Where a drone's landing leg meets its cross brace, a fitting has to hold both. Distances run up the leg from the skid's axis. Leg and brace are 20 mm tubes; the leg leans 19 degrees outward at its foot, the brace is level, and their axes meet at 46.5 mm. The leg passes through. The brace's end stops 14.9 mm short of the leg's axis. Fore-and-aft holes cross the leg at 56 mm and the brace 25.9 mm from the leg's axis; each takes an M4 bolt in a 5 mm steel sleeve 23.7 mm long. A fitting below ends at 33 mm, and a bracket on the brace begins 39.8 mm from the leg's axis. In a 3 g landing the spreading legs pull the brace with about 80 N. It lives in mud and spray, and 400 are used yearly.

The 19-degree lean makes this joint awkward to machine, since its two bores aren't square. Printed in PA12 powder, the angle costs nothing, and no mould is needed for 400 a year.

A 27 mm boss surrounds the leg from 33 to 64 mm. It rests on the fitting below, which sets its height while the bolt is put in. A 26 mm branch follows the brace and ends about 35 mm from the leg's axis, 5 mm short of the bracket. That gives the brace 20 mm of socket, with its bolt near the middle.

Both bores are 20.3 mm for an easy fit. The bolts' flats are 24 mm apart, 0.3 mm over the steel sleeves, so tightening closes the play and then stops.

The pull of 80 N is small for an M4 bolt through nylon and tube. What matters more is that the joint doesn't rattle, and the squeezed fit sees to that.

The model, in build123d:

```python
"""Brace tee."""

import math
from build123d import *

GEAR_SEAT_D = 20.3
GEAR_BOSS_D = 27
GEAR_GRIP = 24
GEAR_HOLE_D = 5.1
CRUSH_SEAT_D = 5.3
SKID_X = 256
SKID_Z = 18
LEG_LEAN = 19
SKID_TEE_TOP = 33
BRACE_Z, BRACE_L, BRACE_BOLT_X, BRACE_TEE_X, BRACE_TEE_TOP, BRACE_TEE_BOLT_T = 62, 452, 215, 206, 64, 56


def sin(angle):
    return math.sin(math.radians(angle))


def cos(angle):
    return math.cos(math.radians(angle))


def tan(angle):
    return math.tan(math.radians(angle))


def leg_x(z):
    return SKID_X - (z - SKID_Z) * tan(LEG_LEAN)


def leg_t(z):
    return (z - SKID_Z) / cos(LEG_LEAN)


UP = (Align.CENTER, Align.CENTER, Align.MIN)


def facing(at, way):
    """A place at that point whose z points that way."""
    return Plane(tuple(Vector(at)), z_dir=tuple(Vector(way))).location


def rod(at, way, d, length, mode=Mode.ADD):
    with Locations(facing(at, way)):
        Cylinder(d / 2, length, align=UP, mode=mode)


def bore(at, way, d, depth):
    rod(at, way, d, depth, Mode.SUBTRACT)


def cross_hole(at, way, d=GEAR_HOLE_D):
    bore(Vector(at) - Vector(way) * GEAR_GRIP, way, d, 2 * GEAR_GRIP)


def cross_bolt_seats(at, way):
    """The hole of a cross bolt, with flats for its head and nut."""
    cross_hole(at, way, CRUSH_SEAT_D)
    for side in (-1, 1):
        bore(Vector(at) + Vector(way) * (side * GEAR_GRIP / 2), Vector(way) * side, 10, GEAR_GRIP)


centre, inward, x = Vector(0, 0, leg_t(BRACE_Z)), Vector(-cos(LEG_LEAN), 0, sin(LEG_LEAN)), leg_x(BRACE_Z)
with BuildPart() as tee:
    rod(centre, inward, GEAR_BOSS_D - 1, x - BRACE_TEE_X)
    rod((0, 0, SKID_TEE_TOP), (0, 0, 1), GEAR_BOSS_D, BRACE_TEE_TOP - SKID_TEE_TOP)
    split(bisect_by=Plane.XY.offset(SKID_TEE_TOP))
    bore((0, 0, 0), (0, 0, 1), GEAR_SEAT_D, 2 * BRACE_TEE_TOP)
    bore(centre + inward * (x - BRACE_L / 2), inward, GEAR_SEAT_D, GEAR_BOSS_D)
    cross_bolt_seats((0, 0, BRACE_TEE_BOLT_T), (0, 1, 0))
    cross_bolt_seats(centre + inward * (x - BRACE_BOLT_X), (0, 1, 0))

result = tee.part
```
